This part holds the thrust end of a ball screw in a linear axis; 500 a year. Datum: motor-side face x = 0, mounting plane z = 0, screw axis z = 33.5.

It stands on a floor at z = 9 between walls 41.4 apart that end at z = 27, over a central channel 24.1 wide and 2.5 deep, with M4 screws from below at x = 18 and 48, y = ±16.5. Two 8 x 22 x 7 bearings fill x = 44 to 58 and take 505 N either way; their retainer's M3 screws stand 13 above and below the axis, 5.25 to each side. A 19 mm coupling fills x = 5.5 to 31, with clamp screws at x = 8.7 and 27.8, z = 40, turned from -y. A 14 mm lock nut follows to x = 40, locked from above. The ball nut's screws, at y = ±13.9 and 8 above and below the axis, are turned from the motor end. Two 8 mm bumpers at y = ±16.5, level with the axis, need 6 mm of grip; in an overrun the pair puts 2.6 kN on the block, toward the motor. The motor plate has a 30 mm bore. Covers 47.2 apart inside, with a roof at z = 52 and a 24 mm slot, and a strip clamp at z = 55.3 rest on it, on M3 at x = 6 (covers at z = 35, clamp 16 apart).

Access shapes this block as much as load does. It is milled from 6061-T6, foot and key first, because every later cut is measured from them. The 24 mm key is pushed against one side of the channel, which sets the screw's line.

The bearings sit in a 22 H7 bore 16 deep, against a 3 mm shoulder bored 18. At 505 N the ring bears on 126 mm², about 4 MPa. An overrun puts 1.3 kN on the 44 mm² floor of each bumper hole, about 29 MPa, where the alloy yields at 240 or more; it pushes the block against the motor plate, which is screwed to the base's end and backs the four M4 screws. From the motor side a 24 mm bore clears the coupling and a socket for the lock nut. A spigot of 29.97 mm centres the motor plate.

Four 5 mm holes run lengthwise for a straight key to the ball nut's screws, and two from the side reach the coupling. A window 28 x 19.5 in the top opens onto the lock nut. The top rib is 23.6 wide, and a land 0.3 high on it lifts the strip clamp off the covers, so they can slide out beneath.

The model, in FreeCAD:

```python
"""Bearing housing, with x = 0 on its motor-side face.

STROKE_START, CLAMP_X, HOUSING_END, RETAINER_X, SHOULDER_X, COUPLING_X and NEAR_STOP_X
are counted from the motor's flange, PLATE_T before that face.
"""

import math
import FreeCAD as App
import Part
from FreeCAD import Vector

BODY_W = 54
BODY_L = 492
TOP_Z = 55  # the face that the dust strip lies on
AXIS_Z = 33.5  # motor and screw
PLATE_T = 10  # motor plate and end plate
EDGE = 0.5
STROKE_START = 128  # middle of the carriage at the motor end
OVERTRAVEL = 5  # from each end of the stroke to the bumpers
PITCH = {2: 0.4, 3: 0.5, 4: 0.7, 8: 1}
DRILL_PAST = 2  # tapping drill beyond the thread
BLIND_THREAD = 8  # depth of the blind threads
FLOOR_Z = 9
ROOF_Z = 52
COVER_SCREW_X, COVER_SCREW_Z = 6, 35  # from each end of the base
BAND_T = 3.4
SLOT_W = 24
LAND_L = 11.5
LAND_H = 0.3
CLAMP_SCREW_SPAN = 16
CLAMP_X = (PLATE_T + 6, BODY_L - PLATE_T / 2)
PILOT_D = 30
HOUSING_L = 60
CORE_LOWER_W, CORE_STEP_Z, CORE_BEVEL = 41, 28, 1.5  # inside the base and the covers
CORE_W = BODY_W - 2 * BAND_T
KEY_W, KEY_H = 24, 2  # in the rail's channel
RIB_W = SLOT_W - 0.4
SPIGOT_D, SPIGOT_L = PILOT_D - 0.03, 4
COUPLING_ROOM_D, COUPLING_ROOM_L = 24, 41
WINDOW_X, WINDOW_L, WINDOW_W, WINDOW_R = 26, 28, 19.5, 5.5  # under the strip
ACCESS_D = 5  # a straight key's way: lengthwise to the ball nut's screws, from the front to the coupling's
SHOULDER_BORE = 18
FLOOR_SCREW_Y = 16.5
FLOOR_THREAD, FLOOR_DRILL_PAST = 8.5, 1.2
HOUSING_SCREWS = [(x, side * FLOOR_SCREW_Y) for x in (18, 48) for side in (-1, 1)]
FIXED_BEARING = (8, 22, 7)  # 708-2RZ sealed angular contact: bore, outside, width
RETAINER_NOSE_L = 3
RETAINER_SCREW_PITCH, RETAINER_SCREW_SPAN, RETAINER_THREAD = 26, 10.5, 9
RETAINER_GAP = 1  # under its flange: it still clamps a pair that is 0.5 under its width, with seat and nose 0.1 off
SEAT_DEPTH = 2 * FIXED_BEARING[2] + RETAINER_NOSE_L - RETAINER_GAP
BUMPER_HOLE = 7.5
BUMPER_L = 18
NEAR_BUMPER_Y = 16.5
JOURNAL_L = 27
NUT_FLANGE_T = 10
NUT_PCD, NUT_SCREW_ANGLE = 32, 30
NUT_SCREWS = [(sy * NUT_PCD / 2 * math.cos(math.radians(NUT_SCREW_ANGLE)), sz * NUT_PCD / 2 * math.sin(math.radians(NUT_SCREW_ANGLE)))
              for sy in (-1, 1) for sz in (-1, 1)]
COUPLING_L = 25.5
COUPLING_SCREW_X = 3.2
COUPLING_SCREW_Y = 6.5
SADDLE_L = 62
HOUSING_END = PLATE_T + HOUSING_L
RETAINER_X = HOUSING_END + RETAINER_GAP
SHOULDER_X = RETAINER_X - RETAINER_NOSE_L
COUPLING_X = SHOULDER_X - JOURNAL_L - COUPLING_L  # it stops on the end of the lock nut's thread
COUPLING_SCREWS = (COUPLING_SCREW_X, COUPLING_L - COUPLING_SCREW_X)
NEAR_STOP_X = STROKE_START - OVERTRAVEL - SADDLE_L / 2 - NUT_FLANGE_T
NEAR_BUMPER_DEPTH = BUMPER_L - (NEAR_STOP_X - HOUSING_END)
CLAMP_Z = (TOP_Z + LAND_H, TOP_Z)  # the faces that the strip is clamped on


def grid(length, width):
    """The four corners of a hole pattern."""
    return [(sx * length / 2, sy * width / 2) for sx in (-1, 1) for sy in (-1, 1)]


def mirrored(half):
    """A whole outline from its right half."""
    return half + [(-a, b) for a, b in reversed(half)]


def facing(way, at):
    """A place on a face whose outward normal is that way."""
    axis, angle = {"+X": ((0, 1, 0), 90), "-X": ((0, 1, 0), -90), "+Y": ((1, 0, 0), -90), "-Y": ((1, 0, 0), 90),
                   "+Z": ((0, 0, 1), 0), "-Z": ((1, 0, 0), 180)}[way]
    return App.Placement(Vector(*at), App.Rotation(Vector(*axis), angle)).toMatrix()


def tapped_hole(thread, depth=BLIND_THREAD, past=DRILL_PAST):
    """The room of a blind thread and its tapping drill, from z = 0 down."""
    hole = Part.makeCylinder(thread / 2, depth, Vector(0, 0, -depth))
    drill = Part.makeCylinder((thread - PITCH[thread]) / 2, depth + past, Vector(0, 0, -depth - past))
    return hole.fuse(drill).removeSplitter()


def seat(diameter, depth, lead_in=EDGE):
    """The room of a bore with its lead-in, from z = 0 down."""
    bore = Part.makeCylinder(diameter / 2, depth - lead_in, Vector(0, 0, -depth))
    return bore.fuse(Part.makeCone(diameter / 2, diameter / 2 + lead_in, lead_in, Vector(0, 0, -lead_in)))


def lengthwise_hole(diameter, y, z):
    """The room of a hole through the housing and its spigot."""
    return Part.makeCylinder(diameter / 2, HOUSING_L + 3 * SPIGOT_L, Vector(-2 * SPIGOT_L, y, z), Vector(1, 0, 0))


CORE_SHOULDER = [(CORE_W / 2, ROOF_Z - CORE_BEVEL), (CORE_W / 2 - CORE_BEVEL, ROOF_Z)]  # under the cover's roof

outline = mirrored([(KEY_W / 2 - EDGE, FLOOR_Z - KEY_H), (KEY_W / 2, FLOOR_Z - KEY_H + EDGE), (KEY_W / 2, FLOOR_Z),
                    (CORE_LOWER_W / 2 - EDGE, FLOOR_Z), (CORE_LOWER_W / 2, FLOOR_Z + EDGE),
                    (CORE_LOWER_W / 2, CORE_STEP_Z), (CORE_W / 2, CORE_STEP_Z), *CORE_SHOULDER,
                    (RIB_W / 2, ROOF_Z), (RIB_W / 2, TOP_Z)])
points = [Vector(0, y, z) for y, z in outline]
core = Part.Face(Part.makePolygon(points + points[:1])).extrude(Vector(HOUSING_L, 0, 0))
land = Part.makeBox(LAND_L, RIB_W, LAND_H, Vector(0, -RIB_W / 2, TOP_Z))

# centres the motor plate
spigot = Part.makeCylinder(SPIGOT_D / 2, SPIGOT_L, Vector(0, 0, AXIS_Z), Vector(-1, 0, 0))
spigot = spigot.makeChamfer(EDGE, [e for e in spigot.Edges if e.CenterOfMass.x < -SPIGOT_L + 0.01])
housing = core.multiFuse([land, spigot]).removeSplitter()

rooms = [
    seat(COUPLING_ROOM_D, SPIGOT_L + COUPLING_ROOM_L).transformed(facing("-X", (-SPIGOT_L, 0, AXIS_Z))),
    seat(FIXED_BEARING[1], SEAT_DEPTH).transformed(facing("+X", (HOUSING_L, 0, AXIS_Z))),  # 22 H7 for two 708 bearings
    lengthwise_hole(SHOULDER_BORE, 0, AXIS_Z),
]
for z, y in grid(RETAINER_SCREW_PITCH, RETAINER_SCREW_SPAN):
    rooms.append(tapped_hole(3, RETAINER_THREAD).transformed(facing("+X", (HOUSING_L, y, AXIS_Z + z))))
for y in (-NEAR_BUMPER_Y, NEAR_BUMPER_Y):
    rooms.append(seat(BUMPER_HOLE, NEAR_BUMPER_DEPTH).transformed(facing("+X", (HOUSING_L, y, AXIS_Z))))
for y, z in NUT_SCREWS:  # motor plate and motor close them
    rooms.append(lengthwise_hole(ACCESS_D, y, AXIS_Z + z))
for x in COUPLING_SCREWS:
    rooms.append(Part.makeCylinder(ACCESS_D / 2, CORE_W / 2,
                                   Vector(COUPLING_X + x - PLATE_T, -CORE_W / 2, AXIS_Z + COUPLING_SCREW_Y), Vector(0, 1, 0)))

# window to the lock nut's set screw and the coupling
window = Part.makeBox(WINDOW_L, WINDOW_W, TOP_Z - AXIS_Z, Vector(WINDOW_X - WINDOW_L / 2, -WINDOW_W / 2, AXIS_Z))
rooms.append(window.makeFillet(WINDOW_R, [e for e in window.Edges if e.BoundBox.ZLength > 1]))

for x, y in HOUSING_SCREWS:
    rooms.append(tapped_hole(4, FLOOR_THREAD, FLOOR_DRILL_PAST).transformed(facing("-Z", (x, y, FLOOR_Z))))
for side in (-1, 1):
    rooms.append(tapped_hole(3).transformed(facing("+Z", (CLAMP_X[0] - PLATE_T, side * CLAMP_SCREW_SPAN / 2, CLAMP_Z[0]))))
for way, y in (("+Y", CORE_W / 2), ("-Y", -CORE_W / 2)):
    rooms.append(tapped_hole(3).transformed(facing(way, (COVER_SCREW_X, y, COVER_SCREW_Z))))

for room in rooms:
    housing = housing.cut(room)

result = housing.removeSplitter()
Part.show(result)
```
